A crawler's control board needs a carrier above its motors and open gears, inside the sealed body. Make 24 a year. It sees warm, dry gas and some shaking.

Datum: x from the middle axle, tail positive; y from the centre line; z from the carrier's support faces. These are the tops of two brackets, with M3 threads at x ±99.5, y ±16.5.

The board is 176 × 41, centred, with its underside at z 6. M3 screws hold it at x ±83, y ±16, and at (−8, 16) and (8, −16).

The body is 43 wide inside, from x −152 to 136.5, with 8.5 mm corners at the tail. Gears 26 mm across turn below at x ±121 and must be covered.

Motor leads, 3 mm thick, rise at (−8, −17) and (8, 17). A 3.2 mm lead rises at (126, −4), right beside a gear, and must not reach it.

Posts, slots and notches on a thin plate suit printing, and at 24 a year a mould wouldn't pay. PA12 is also an insulator under a live board, tough enough for the shaking, and takes heat-set inserts.

The plate is 270 × 42 × 3. That leaves 0.5 mm to each side wall, and its ends reach over the gears as a roof. The 8 mm corners clear the rounded tail of the cavity; at this length 4 mm corners would foul it by 0.5 mm.

The gears set the length: their teeth reach x ±134, and the plate ±135. A 264 mm plate would reach only ±132, and leave the roof 2 mm short at each end.

Six posts, 8 across and 3 high, bring the board to z 6. Their 4 mm holes go right through post and plate, so a 4 mm long insert has its full depth.

Four slots of 34 × 16 let the gas circulate between motors and board. Two 8 mm notches, open at the sides, take the motor leads without threading their plugs through. At the tail a 4 mm slot, also open, guides the 3.2 mm lead closely enough to hold it off the gear, but only while the lead stays in it. The 4.5 mm gap behind a 264 mm plate would let it slip out; here the gap between plate and tail wall is 1.5 mm, and it can't. So the lead must be laid in the slot before the plate is lowered into the body.

The model, in OpenSCAD:

```openscad
// Tray.

$fn = 96;

AXLE_PITCH = 121;
THIN_W = 5;
CARTRIDGE_BODY_D = 28;
PINION_SHOULDER = 15;
PINION_SPAN = 8;
PINION_BACK = PINION_SHOULDER + PINION_SPAN + THIN_W;
MOUNT_SPIGOT = 1;
BRACKET_BACK = PINION_BACK + MOUNT_SPIGOT;
BRACKET_T = BRACKET_BACK - CARTRIDGE_BODY_D / 2; // thickness of each bracket along x; the tray's screws stand in its middle
BRACKET_X = AXLE_PITCH - BRACKET_BACK + BRACKET_T / 2;
TRAY_L = 270; // its ends roof the gears, whose teeth reach x = 134 either way
TRAY_W = 42;
TRAY_T = 3;
TRAY_R = 8; // clears the rounded tail of the cavity
POST_D = 8;
POST_H = 3;
POST_HOLE_D = 4; // for M3 heat-set inserts
TRAY_SCREW_Y = 16.5;
TRAY_SCREWS = [for (i = [-1, 1], j = [-1, 1]) [i * BRACKET_X, j * TRAY_SCREW_Y]];
BOARD_SCREWS = [[-83, -16], [-83, 16], [-8, 16], [8, -16], [83, -16], [83, 16]];
NOTCH_X = 8; // ways for the motor leads
NOTCH_W = 8;
NOTCH_Y = 17;
TAIL_NOTCH_X = 126; // holds the 3.2 mm lead off the gear
TAIL_NOTCH_Y = -4;
TAIL_NOTCH_W = 4;
CLEAR_M3 = 3.4;
VENT_PITCH = 46;
VENT_L = 34;
VENT_W = 16;
eps = 0.01;

// length runs between the centres of the round ends
module slot(length, width) {
    hull()
        for (side = [-1, 1])
            translate([side * length / 2, 0])
                circle(d = width);
}

module lead_notches() {
    for (way = [-1, 1])
        translate([way * NOTCH_X, way * (NOTCH_Y + NOTCH_W)])
            rotate(90)
                slot(2 * NOTCH_W, NOTCH_W);
}

module tray_profile() {
    difference() {
        offset(r = TRAY_R)
            square([TRAY_L - 2 * TRAY_R, TRAY_W - 2 * TRAY_R], center = true);
        // air passes between motors and board
        for (i = [-1.5 : 1.5])
            translate([i * VENT_PITCH, 0])
                slot(VENT_L - VENT_W, VENT_W);
        lead_notches();
        translate([TRAY_L / 2, TAIL_NOTCH_Y])
            slot(TRAY_L - 2 * TAIL_NOTCH_X, TAIL_NOTCH_W);
        for (p = TRAY_SCREWS)
            translate(p)
                circle(d = CLEAR_M3);
    }
}

module tray() {
    difference() {
        union() {
            linear_extrude(TRAY_T)
                tray_profile();
            for (p = BOARD_SCREWS)
                translate(p)
                    cylinder(d = POST_D, h = TRAY_T + POST_H);
        }
        for (p = BOARD_SCREWS)
            translate([p.x, p.y, -eps])
                cylinder(d = POST_HOLE_D, h = TRAY_T + POST_H + 2 * eps);
    }
}

tray();
```
